When a clamp opens, its piston rod pulls a steel knuckle back toward the cylinder. This part ends that stroke softly.

Datum: the rod axis.

- Rod: 15.96 mm in diameter. The part travels with it, against the knuckle's face, which is 32 mm wide and 28 mm high.
- The stroke ends with the knuckle's face 14 mm from the cylinder's. The latter is flat between 24.6 and 58 mm diameter.
- Force at the stop: 880 N at normal pressure, plus the moving parts' impact.
- A fixed steel lobe passes 15 mm below the axis, so the part must not turn on the rod.
- A 3 mm spring pin, 11 mm to the right of the axis as seen from the cylinder and 9 mm above it, can be driven into the knuckle through the part; half its 12 mm length stays outside.
- -10 to 60 °C; 400 a year.

The stop has to give a little at each stroke and recover, so I choose polyurethane of 90 Shore A. At 400 a year a mould is not worth its cost; the block is milled from slab.

It is 14 mm thick, the gap wanted between the two faces. A little over 400 mm² of it meets the cylinder, so 880 N presses with about 2 MPa.

The 15.5 mm bore is smaller than the rod and grips it. The outline is 32 × 29 mm, which leaves 0.5 mm above the lobe, so even a small turn would make a corner touch. The spring pin prevents that. Its 3 mm hole opens to 5 mm on the cylinder side, where a punch can follow the pin in, and the pin ends up well below the striking face.

CAD program (CadQuery, mm):

```python
"""Stopper. Urethane, 90 Shore A: it grips the rod and ends the opening stroke on the barrel's face."""

import math
import cadquery as cq

DRILL_POINT = 140
BODY_T = 32
KNUCKLE_W = BODY_T
STOPPER_T, STOPPER_H, STOPPER_R, STOPPER_BORE = 14, 29, 1, 15.5
STOPPER_PIN = 3
STOPPER_PIN_ASIDE, STOPPER_PIN_UP, STOPPER_PIN_MOUTH = 11, 9, 5  # the hole through which it is driven


def point_length(d):
    return d / 2 / math.tan(math.radians(DRILL_POINT / 2))


def drilled(d, depth):
    """The room of a drilled hole over z = 0, with its point."""
    return (
        cq.Workplane("XZ")
        .polyline([(0, 0), (d / 2, 0), (d / 2, depth), (0, depth + point_length(d))])
        .close()
        .revolve(360, (0, 0, 0), (0, 1, 0))
    )


stopper = (
    cq.Workplane("XY")
    .box(KNUCKLE_W, STOPPER_H, STOPPER_T, centered=(True, True, False))
    .edges("|Z")
    .fillet(STOPPER_R)
    .faces(">Z")
    .workplane(origin=(0, 0, 0))
    .hole(STOPPER_BORE)
    .moveTo(-STOPPER_PIN_ASIDE, STOPPER_PIN_UP)
    .hole(STOPPER_PIN)
    .cut(drilled(STOPPER_PIN_MOUTH, STOPPER_T / 2).translate((-STOPPER_PIN_ASIDE, STOPPER_PIN_UP, 0)))
)

result = stopper
```
